- Control panel on the rear of a station robot. Customers order different layouts, a few robots at a time; 20 a year.
- It carries a 3.5 inch screen (glass 69.6 × 52.6 mm), an emergency stop (head 30 × 32), a brake release, ON and OFF (18 square) and a key switch (18 round). All five switches have 16 mm barrels.
- It lies on a gasket in a plastic recess. Datum: the panel's middle. The recess has an opening of 146 × 82 for what stands behind, and four 3.4 mm holes at (±81,±34).
- Room: ±111 sideways, 52 up, 58 down to a row of other buttons.
- Someone may hit the stop with 100 N. No screw heads on the face; drips and wet hands.

A new layout should cost a new file and nothing else, so the panel is flat aluminium sheet, laser cut, 2.28 thick. Clinched M3 studs at the four given holes keep the face clear of screws. At 177 × 90 the plate covers the opening and gives the gasket a land of 4 mm above and below and 15.5 at the sides.

The screen sits in the middle, in a window with 0.2 round the glass. The stop and the brake release have the left side to themselves, 50 apart, so that a hand going for the stop does not meet the release. ON, OFF and key stand on the right, 29 apart.

The stop is 15 mm inside the opening's edge. 100 N there bends about 25 mm of metal beside its hole: 1,500 / 21.7 = 69 MPa, well under yield. The plate is tumbled to take off the edges, then anodised.

CAD program (OpenSCAD, mm):

```openscad
/* Operator plate, seen from the front: X to the right, Y up, Z out of the face.
   The panel's middle lies at (0, 425), its back at Z = 0. */

$fn = 96;

SIDES = [-1, 1];

SHEET_T = 2.28;
SWITCH_HOLE = 16.2;
PANEL_W = 177;
PANEL_H = 90;
PANEL_Z = 425;
PANEL_STUDS = [for (sx = SIDES, sy = SIDES) [sx * 81, PANEL_Z + sy * 34]];
SCREEN_SIZE = [70, 53];
STOP_AT = [-58, 449];
RELEASE_AT = [-58, 399];
ON_AT = [58, 454];
OFF_AT = [58, 425];
LOCK_AT = [58, 396];

module discs(points, d) {
    for (p = points)
        translate(p)
            circle(d = d);
}

module rounded_rectangle(size, r) {
    offset(r = r)
        square([size[0] - 2 * r, size[1] - 2 * r], center = true);
}

linear_extrude(height = SHEET_T)
    difference() {
        translate([0, PANEL_Z])
            difference() {
                rounded_rectangle([PANEL_W, PANEL_H], 6);
                rounded_rectangle(SCREEN_SIZE, 1.2);
            }
        discs([STOP_AT, RELEASE_AT, ON_AT, OFF_AT, LOCK_AT], SWITCH_HOLE);
        discs(PANEL_STUDS, 3);
    }
```
